A small toy has three round motors lying in plastic cradles. Nothing yet stops their smooth cases from turning when the drive pushes back.

- Two cases are 7 mm across, one is 6 mm.
- Under each case is a flat plastic surface, 1.2 mm below the case's lowest line. About 9 mm along the motor and 6 mm across is free there.
- The worst reaction is 6 mN m, on the 6 mm motor when it stalls.
- The piece must stay in place with no wet glue: under the 7 mm motors while they are laid in from above, and for the 6 mm motor on a cover that is turned over and lowered onto it.
- One design for all three places: 300,000 a year.

Friction is enough here, so the piece is a rubber cushion that is a little too thick for its gap: 1.5 mm in 1.2, a squeeze of a fifth. In 50 Shore A rubber I estimate 5 to 6 N on the case. At a friction of 0.5 that holds 0.5 x 5 N x 3 mm = 7.5 mN m on the small motor, against the 6 asked, before the cradle adds its share.

A round 6 mm case pressed in by 0.3 mm touches a band only 2.6 mm wide. A width of 4 mm therefore covers it with room for placing, and 6 mm of length fits the free 9.

A flat shape like this is die cut from self-adhesive strip, which also keeps it in place during assembly. The corners have a 1 mm radius.

The model, in FreeCAD:

```python
"""Motor pad. Self-adhesive"""

import FreeCAD as App
import Part
from FreeCAD import Vector

MOTOR_PAD = (6, 4, 1.5)
PAD_R = 1

length, w, t = MOTOR_PAD
rubber = Part.makeBox(length, w, t, Vector(-length / 2, -w / 2, 0))
corners = [e for e in rubber.Edges if abs(e.CenterOfMass.z - t / 2) < 1e-6]
rubber = rubber.makeFillet(PAD_R, corners)

result = rubber
Part.show(result)
```
